The front of a robot vacuum cleaner rests on one swivelling caster. Its fork and axle exist; the roller is needed.

- Axle: fixed steel pin, 3 mm, 11 mm above the floor.
- Fork: 22 mm wide inside, roof 12 mm above the axle, front wall 12 mm ahead of it.
- Load 3.4 N. It travels at 0.29 m/s, turns on the spot with the robot, and crosses door strips 5 mm high.
- Hard floors must not be marked; dust and hair are everywhere, and nobody oils it.
- One per robot, 100,000 a year.

An axle 11 mm above the floor asks for a 22 mm roller, which leaves 1 mm to the fork's roof and front wall. At 21 mm wide it has 0.5 mm of play on each side.

The tread is crowned by 1.8 mm. It therefore touches a hard floor only near its middle, and scrubs less when the caster swivels than a straight cylinder would.

PA6 runs dry on a steel pin and is tough enough for the knocks at door strips. Injection moulded solid, the roller would be over 9 mm thick and would sink, so four pockets from each end leave a 2 mm web in the middle and four spokes. The mould parts round the crown, and the bore widens from 3.2 mm at the middle toward both ends, so each half draws freely.

CAD program (FreeCAD, mm):

```python
"""Caster roller."""

import math
import FreeCAD as App
import Part
from FreeCAD import Vector

DRAFT = 0.6
CASTER_D = 22
CASTER_W = 21
SIDES = (1, -1)


def polar(r, angle, z=0):
    return Vector(r * math.cos(math.radians(angle)), r * math.sin(math.radians(angle)), z)


def tan(angle):
    return math.tan(math.radians(angle))


def band(r0, r1, a0, a1, z0, z1, draft=DRAFT):
    """A ring sector from z0 to z1; the sides lean in by the draft on the way."""
    depth = abs(z1 - z0)
    lean = depth * tan(draft)
    base = Vector(0, 0, z0)
    axis = Vector(0, 0, z1 - z0)
    outer = Part.makeCone(r1, r1 - lean, depth, base, axis)
    inner = Part.makeCone(r0, r0 + lean, depth, base, axis)

    # Moving the wedge along its bisector brings both flat sides in by the same amount
    wedge = Part.Face(Part.makePolygon([base, polar(2 * r1, a0, z0), polar(2 * r1, a1, z0), base]))
    shift = lean / math.sin(math.radians((a1 - a0) / 2))
    wedge = wedge.extrude(polar(shift, (a0 + a1) / 2, z1 - z0))
    return outer.cut(inner).common(wedge)


def barrel(d, width, pin, crown):
    """A crowned roller about z."""
    r, half, waist = d / 2, width / 2, pin / 2 + 0.1
    bottom = Vector(r - crown, 0, -half)
    top = Vector(r - crown, 0, half)
    rim = Part.Arc(bottom, Vector(r, 0, 0), top).toShape()
    bore = Part.makePolygon([
        top,
        Vector(waist + half * tan(DRAFT), 0, half),
        Vector(waist, 0, 0),
        Vector(waist + half * tan(DRAFT), 0, -half),
        bottom,
    ])
    section = Part.Face(Part.Wire([rim] + bore.Edges))
    return section.revolve(Vector(0, 0, 0), Vector(0, 0, 1), 360)


roller = barrel(CASTER_D, CASTER_W, 3, 1.8)
for s in SIDES:
    for k in range(4):
        pocket = band(3.4, CASTER_D / 2 - 3.4, 9, 81, s * CASTER_W / 2, s, 1)
        pocket.rotate(Vector(0, 0, 0), Vector(0, 0, 1), 90 * k)
        roller = roller.cut(pocket)

result = roller
Part.show(result)
```
